- Function: carry a robot's upper body down through its base, and keep two plates apart.
- Lower plate: steel, 3.42 mm thick, with an 8.7 mm hole. Upper plate: aluminium, 3.04 mm thick, with an 8.7 mm hole on the same axis. The faces are 101.5 mm apart.
- One M6 bolt comes from below through both plates and pulls on a post above. Allow 9 kN of clamp force.
- The bolt is taken out whenever the body is lifted off. The part must then stay in place by itself, with no access to it.
- A circuit board's edge lies 10 mm from the axis on one side.
- Dry, indoors.
- 400 a year.

The part is a column with a hole, so I turn it from 15.875 mm round bar in 6061-T6. Its radius of 7.9 mm stays 2 mm clear of the circuit board. A 6.6 mm bore passes the bolt.

The hard requirement is staying put without the bolt. Each end has a spigot of 8.5 mm that sits in the plate's 8.7 mm hole with 0.2 mm of play. At 2.5 mm long it is shorter than either plate is thick, so the shoulders carry the clamp force and the spigots never touch what lies beyond.

The shoulders are 101.54 mm apart. Each keeps a ring from the 8.7 mm hole out to 14.9 mm, inside its edge chamfer, about 114 mm². At 9 kN that is 79 MPa, which the soft aluminium plate also bears. The 0.5 mm chamfers lead the spigots into their holes as the upper plate comes down.

The model, in CadQuery:

```python
"""Standoff. Its spigots keep it between bridge and deck while the body's bolts are out."""

import cadquery as cq

ALU = 3.04
HEAVY = 3.42
ROUND_BAR = 15.875
WALL = 3
CLEAR = {2: 2.4, 2.5: 2.9, 3: 3.4, 4: 4.5, 5: 5.5, 6: 6.6, 8: 9}  # ISO 273 medium
SKIRT_TOP = 196
DECK_TOP = SKIRT_TOP - WALL
DECK_Z = DECK_TOP - ALU
CASTOR_H = 85
BRIDGE_TOP = CASTOR_H + HEAVY
STANDOFF_L = DECK_Z - BRIDGE_TOP
SPIGOT_D = 8.5
SPIGOT_L = 2.5

EDGE = 0.5  # lead-in chamfer


def rod(d, length):
    """A turned post along z."""
    return cq.Workplane("XY").circle(d / 2).extrude(length).edges("%CIRCLE").chamfer(EDGE)


standoff = (
    rod(SPIGOT_D, STANDOFF_L + 2 * SPIGOT_L)
    .union(rod(ROUND_BAR, STANDOFF_L).translate((0, 0, SPIGOT_L)))
    .faces(">Z")
    .workplane()
    .hole(CLEAR[6])
)

result = standoff
```
